- Covers the top of a steering pivot and holds the circuit board that reads its angle.
- Datum: the top of the pivot housing's flange, on the pivot's axis.
- Two M4 threads in the flange are 60 mm apart. Four M6 screw heads, 10 mm across, stand on the same 60 mm circle at 45° to them.
- A 44 mm tube rises 22 mm from the flange. The shaft inside ends at 27.5 mm, with a magnet in its face.
- The board is 40 mm round and 1.6 mm thick, with two holes 30 mm apart. It must sit 2.9 mm above the magnet.
- One 4 mm lead leaves sideways through a grommet that needs a 6 mm hole.
- Dust and splashes, 0 to 40 °C; no load but a careless hand.
- Four a year.

Hood, board posts and screw ears would be several pieces in metal. Four a year rule out a mould, so the cap is sintered from PA12 powder in one piece and dyed black.

The wall has little room. The tube's radius is 22 mm and the M6 heads begin at 25. A 44.6 mm bore and a 2.2 mm wall put the outside at 24.5 mm, between the two.

The board's upper face must lie at 27.5 + 2.9 + 1.6 = 32 mm. Two 7 mm posts hang from the roof to that height, with 2.3 mm pilot holes for tapping screws. The roof's inside is at 39 mm, so the posts are 7 mm long and take the whole screw.

Two ears, 4 mm thick and 12 mm wide, take the M4 screws and pass between the M6 heads. The lead's 6 mm hole is centred at 29 mm, just below the board. The roof is 2.5 mm thick with a rounded edge.

The model, in CadQuery:

```python
"""Sensor cap."""

import cadquery as cq

CLEAR = {3: 3.4, 4: 4.5, 5: 5.5, 6: 6.6, 8: 9, 10: 11, 12: 13.5, 16: 17.5}
PLATE = 8
SPINE_H = 30
SPINE_HIGH = 342
SPINE_TOP = SPINE_HIGH + SPINE_H / 2
CRANK_HOUSING_D = 44
CRANK_PCD = 60
CRANK_END = 400.5
SEAT_TOP = SPINE_TOP + PLATE
ENCODER_SCREWS = 30
ENCODER_GAP = 2.9
BOARD_T = 1.6

CAP_BOARD = CRANK_END + ENCODER_GAP + BOARD_T - SEAT_TOP - PLATE
CAP_EAR = 4

roof, bore = CAP_BOARD + 7, CRANK_HOUSING_D + 0.6

ears = (
    cq.Workplane("XY")
    .slot2D(CRANK_PCD + 12, 12)
    .polarArray(CRANK_PCD / 2, 0, 360, 2)
    .circle(CLEAR[4] / 2)
    .extrude(CAP_EAR)
)
posts = (
    cq.Workplane("XY", origin=(0, 0, CAP_BOARD))
    .polarArray(ENCODER_SCREWS / 2, 0, 360, 2)
    .circle(3.5)
    .circle(1.15)
    .extrude(roof - CAP_BOARD)
)
# the lead
lead = cq.Workplane("XZ", origin=(0, bore / 2 + 3, CAP_BOARD - 3)).circle(6 / 2).extrude(6)

cap = (
    cq.Workplane("XY")
    .circle(bore / 2 + 2.2)
    .extrude(roof + 2.5)
    .faces(">Z")
    .edges()
    .fillet(2)
    .union(ears)
    .cut(cq.Workplane("XY").circle(bore / 2).extrude(roof))
    .union(posts)
    .cut(lead)
)

result = cap
```
